A filter turret weighing under 10 N turns slowly about this fixed axle, which hangs from an aluminium web 3.3 mm thick with a 10.48 mm H6 hole. Measured down from the web's top face, a collar starts at 3.3 mm, two ball bearings of 10 mm bore fill 6.8 to 16.8 mm, and a second collar ends at 20.3 mm, where a self-locking M8 nut 9.2 mm high clamps the stack. Above the web there is a recess 14.5 mm wide with 2.2 mm of height, the only side from which a tool can reach the axle while the nut is turned; 200 are needed a year, for dry indoor use.

The axle needs a true journal and a firm seat in a thin web. It is turned from 303 stainless bar in one piece and passivated. The seat is 10.5 mm, about 0.02 mm over the hole, and the journal is 10 mm, so the journal passes through freely and only the last 2.7 mm is pressed. A head 14 mm wide and 2 mm high takes the nut's pull on the web.

The journal stops at 18.3 mm, 2 mm short of the nut's face, so the nut bears on the collar and not on a shoulder. A 6.2 mm groove fills those 2 mm and gives the thread a clean run-out. The thread ends at 31 mm, 1.5 mm past the nut.

So short a press could slip under a self-locking nut. A broached socket for a 5 mm hexagon key, 4 mm deep, holds the axle. Its pilot hole goes 5.5 mm deep to leave room for chips.

The model, in OpenSCAD:

```openscad
// Pivot.

$fn = 96;

BEARING = [10, 19, 5];
PIVOT_HEAD = [14, 2];
PIVOT_SEAT = [10.5, 3.1];
PIVOT_SHANK = 18.3;
PIVOT_L = 31;
PIVOT_HEX = [5.05, 4];
PIVOT_PILOT = [5.1, 5.5];
eps = 0.01;

// Half section, [radius, z]
PIVOT = [
    [0, -PIVOT_L],
    [3.2, -PIVOT_L],
    [4, 0.8 - PIVOT_L],
    [4, -PIVOT_SHANK - 2],
    [3.1, -PIVOT_SHANK - 2],
    [3.1, -PIVOT_SHANK],
    [BEARING[0] / 2 - 0.4, -PIVOT_SHANK],
    [BEARING[0] / 2, 0.4 - PIVOT_SHANK],
    [BEARING[0] / 2, -PIVOT_SEAT[1]],
    [PIVOT_SEAT[0] / 2, 0.4 - PIVOT_SEAT[1]],
    [PIVOT_SEAT[0] / 2, 0],
    [PIVOT_HEAD[0] / 2, 0],
    [PIVOT_HEAD[0] / 2, PIVOT_HEAD[1]],
    [0, PIVOT_HEAD[1]]
];

module pivot() {
    difference() {
        rotate_extrude() polygon(PIVOT);

        // a hexagon key holds it against the lock nut
        translate([0, 0, PIVOT_HEAD[1] - PIVOT_HEX[1]])
            cylinder(r = PIVOT_HEX[0] / 2 / cos(30), h = PIVOT_HEX[1] + eps, $fn = 6);

        translate([0, 0, PIVOT_HEAD[1] - PIVOT_PILOT[1]])
            cylinder(d = PIVOT_PILOT[0], h = PIVOT_PILOT[1] + eps);
    }
}

pivot();
```
